We need the shut-off ball for a refrigeration valve, 50,000 a year. It turns 90 degrees between two PTFE seats in a 26 mm chamber.

- Seats: hollowed to a 12 mm radius, touching from 14 to 19.3 mm across. Their lips press lightly at all times.
- Passage on both sides: 13 mm.
- Stem, square to the pipe: a tang 4 mm thick and 12 mm long reaches down to 9.3 mm from the ball's centre. The flange above it starts at 12.2 mm.

When shut, the ball must be free to move along the pipe onto the downstream seat, from either side, without bending the stem. 45 bar pushes it there with about 960 N. When open, liquid in the chamber must be able to reach the line. Torque can reach 6 N m if the ball sticks. The medium is R410A with oil.

The seats fix a 24 mm sphere, and the passage a 13 mm bore. From the seat's inner edge to the bore's rim that leaves 4.5 mm of surface when shut, less about 1 mm for the R0.5 rim that spares the PTFE.

Brass CW617N is hot forged with two hollows to save boring, then turned, reamed and slotted. Grinding, polishing and chromium plating give the hard, smooth face that PTFE needs.

The slot is 4.1 mm wide for the 4 mm tang, with its floor 9 mm from the centre, 0.3 mm below the tang. It runs across the bore, so with the valve shut it lies along the pipe and the ball can slide downstream on the tang. A 2 mm vent from the slot's floor into the bore lets the chamber drain when open. The slot clips just the outer 0.6 mm of the seats' band, so the ball shuts both ways. The web between slot and bore is 2.5 mm.

CAD program (CadQuery, mm):

```python
"""Ball. As it stands when shut: the bore along y, the slot along x."""

import math

import cadquery as cq

BORE = 13  # as wide as the passage on both sides
BALL_D, RIM_R = 24, 0.5
SLOT_W, SLOT_FLOOR, VENT_D = 4.1, 9, 2

# centre of the rim's rounding, and where it runs into the sphere
rim_x = BORE / 2 + RIM_R
rim_y = math.sqrt((BALL_D / 2 - RIM_R) ** 2 - rim_x**2)
k = (BALL_D / 2) / (BALL_D / 2 - RIM_R)

ball = (
    cq.Workplane("XY")
    .moveTo(BORE / 2, -rim_y)
    .lineTo(BORE / 2, rim_y)
    .tangentArcPoint((k * rim_x, k * rim_y), relative=False)
    .threePointArc((BALL_D / 2, 0), (k * rim_x, -k * rim_y))
    .tangentArcPoint((BORE / 2, -rim_y), relative=False)
    .close()
    .revolve(360, (0, 0, 0), (0, 1, 0))
)

slot = (
    cq.Workplane("XY", origin=(0, 0, SLOT_FLOOR))
    .box(BALL_D, SLOT_W, BALL_D, centered=(True, True, False))
)
vent = cq.Workplane("XY").circle(VENT_D / 2).extrude(SLOT_FLOOR)

result = ball.cut(slot).cut(vent)
```
